Flat electric heaters warm the chamber of a laboratory drying oven. In each, a resistance ribbon is wound on a thin former, which lies between two insulating sheets in an earthed steel shell. The former is wanted here; sizes run from its middle.

- Ribbon: 3 x 0.15 mm, 3.05 ohm/m. Each heater needs 4.3 ohm, so 1.42 m, spread evenly.
- Both ribbon ends must lie on the same face, on the long middle line, 136 mm either side of the middle, where leads are welded on.
- Two earthed M5 studs pass through on that line, at 76.5 mm either side.
- The ribbon carries up to 230 V to earth and reaches 380 °C. Keep it 3 mm from studs and from the shell's sides.
- Room inside the shell: 295 x 96 mm.
- 9,600 a year, eight in each oven.

Sixteen notches set the winding, eight along each long edge at 34 mm pitch, with the two rows offset by 17 mm. A run from notch to notch is √(86² + 17²) = 87.7 mm, and fifteen of them with a half run at each end give 1.40 m; folds and ends make up the rest. An even number of folds also brings both ends out on the same face.

The notches are 5 mm wide for the 3 mm ribbon and 4 mm deep. That holds each fold in place and keeps it about 3.8 mm inside the card's edge, away from the earthed shell.

The runs cross the middle line every 17 mm, at 68 and 85 mm among others. The studs at 76.5 mm fall midway between two, so a 7 mm hole still leaves 3.3 mm to the ribbon.

The card is 0.5 mm mica, 294 x 94 mm, because it insulates at 380 °C. A rule die cuts outline, notches and holes in one stroke, which suits 9,600 a year.

CAD program (CadQuery, mm):

```python
"""Heater card."""

import math
import cadquery as cq

HEATER_L = 294
HEATER_W = 94
RIBBON_W = 3
RIBBON_TURNS = 8
RIBBON_PITCH = 34
RIBBON_SPAN = 86
RIBBON_L = RIBBON_TURNS * RIBBON_PITCH
RIBBON_FOLDS = [((2 * k + 1) * RIBBON_PITCH / 4 - RIBBON_L / 2, (-1) ** k * RIBBON_SPAN / 2) for k in range(2 * RIBBON_TURNS)]
HEATER_STUDS = [(s * (RIBBON_L + RIBBON_PITCH) / 4, 0) for s in (-1, 1)]  # on the long middle line, midway between two runs of the ribbon
MICA_T = 0.5
HEATER_HOLE = 7


def heater_layer(t):
    return (
        cq.Workplane("XY")
        .box(HEATER_L, HEATER_W, t, centered=(True, True, False))
        .edges("|Z")
        .fillet(3)
        .faces(">Z")
        .workplane(origin=(0, 0, 0))
        .pushPoints(HEATER_STUDS)
        .hole(HEATER_HOLE)
    )


notches = (
    cq.Workplane("XY")
    .pushPoints([(x, math.copysign(HEATER_W / 2, y)) for x, y in RIBBON_FOLDS])
    .rect(RIBBON_W + 2, HEATER_W - RIBBON_SPAN)
    .extrude(MICA_T)
    .edges("|Z")
    .fillet(0.8)
)

result = heater_layer(MICA_T).cut(notches)
```
